- Fixed axle for the two rear wheels of a crawler's track. It slides fore and aft to tension the belt.
- Datum: middle of the axle; both sides are alike.
- Brackets from 74 to 84 mm, with fore-and-aft slots 25.3 mm wide. A 4 mm washer of 25 mm bore lies on each face of each bracket.
- Wheel sleeves, 25 mm bore, stack from 88 to 140 mm.
- An M8 screw with a stiff washer at each end must clamp sleeves, washers and bracket together with about 12 kN.
- Two M10 screws at 56 mm push the axle aft. They must not wander off it, nor may it turn while the end screws are tightened.
- Peak belt load: 1.67 kN forward at 111 mm on each side.
- Sea water and sand; 24 a year.

The clamp needs a shoulder inside each bracket. The middle is therefore 32 mm across and ends at 70 mm, where the inner washer begins. Outside it the axle is 24.96 mm, an easy fit in sleeves, washers and slots. It stops at 139 mm, 1 mm inside the last sleeve, so the end washer presses on the sleeve and not on the axle.

Bending is worst at the shoulder if the bracket gives no help: 1.67 kN x 41 mm = 68 N m, or 45 MPa on 25 mm. The clamping force puts a similar pressure on the shoulder's ring. Both are low for 316, which also stands the salt without a coating.

Two shallow seats, 10.5 mm across and 2.5 mm deep, take the tips of the jack screws. They keep the screws in place and stop the axle from turning.

It is turned from each end, with an M8 thread in both; the seats are drilled in a jig.

The model, in CadQuery:

```python
"""Idler axle."""

import cadquery as cq

PLATE_U = 84
AXLE_D = 25
AXLE_MID_D = 32
AXLE_WASHER_T = 4
JOURNAL_L = 21
JOURNAL_HEAD = 5
IDLER_FROM = PLATE_U + AXLE_WASHER_T
IDLER_MID = IDLER_FROM + JOURNAL_HEAD + JOURNAL_L
IDLER_TO = 2 * IDLER_MID - IDLER_FROM
AXLE_END = IDLER_TO - 1
BRACKET_T = 10
JACK_U = 56
JACK_SEAT_D = 10.5
JACK_SEAT = 2.5
JACK_BAR_HALF = PLATE_U - BRACKET_T
COARSE = {3: 0.5, 4: 0.7, 5: 0.8, 6: 1, 8: 1.25, 10: 1.5}


def blind(d, depth):
    """A drilled hole with its conical bottom, from the origin along +z."""
    return (
        cq.Workplane("XZ")
        .polyline([(0, 0), (d / 2, 0), (d / 2, depth), (0, depth + 0.3 * d)])
        .close()
        .revolve(360, (0, 0), (0, 1))
    )


def tapped(d, depth):
    """Tapped holes; blind ones are drilled three pitches deeper than their thread."""
    pitch = COARSE[d]
    thread = cq.Workplane("XY").circle(d / 2).extrude(depth)
    return blind(round(d - pitch + 0.01, 1), depth + 3 * pitch).union(thread)


def turned(d, half_length, lead=0.5):
    """A round step centred on the origin, with a lead-in chamfer on each outer corner."""
    return (
        cq.Workplane("XY")
        .circle(d / 2)
        .extrude(half_length, both=True)
        .faces("|Z")
        .edges()
        .chamfer(lead)
    )


AXLE_SHOULDER, AXLE_SEAT_D = JACK_BAR_HALF - AXLE_WASHER_T, AXLE_D - 0.04


def make_idler_axle():
    axle = turned(AXLE_SEAT_D, AXLE_END).union(turned(AXLE_MID_D, AXLE_SHOULDER))

    end_hole = tapped(8, 19).translate((0, 0, -AXLE_END))
    axle = axle.cut(end_hole).cut(end_hole.mirror("XY"))

    jack_seat = blind(JACK_SEAT_D, JACK_SEAT).rotate((0, 0, 0), (0, 1, 0), -90)
    for u in (-JACK_U, JACK_U):
        axle = axle.cut(jack_seat.translate((AXLE_MID_D / 2, 0, u)))
    return axle


result = make_idler_axle()
```
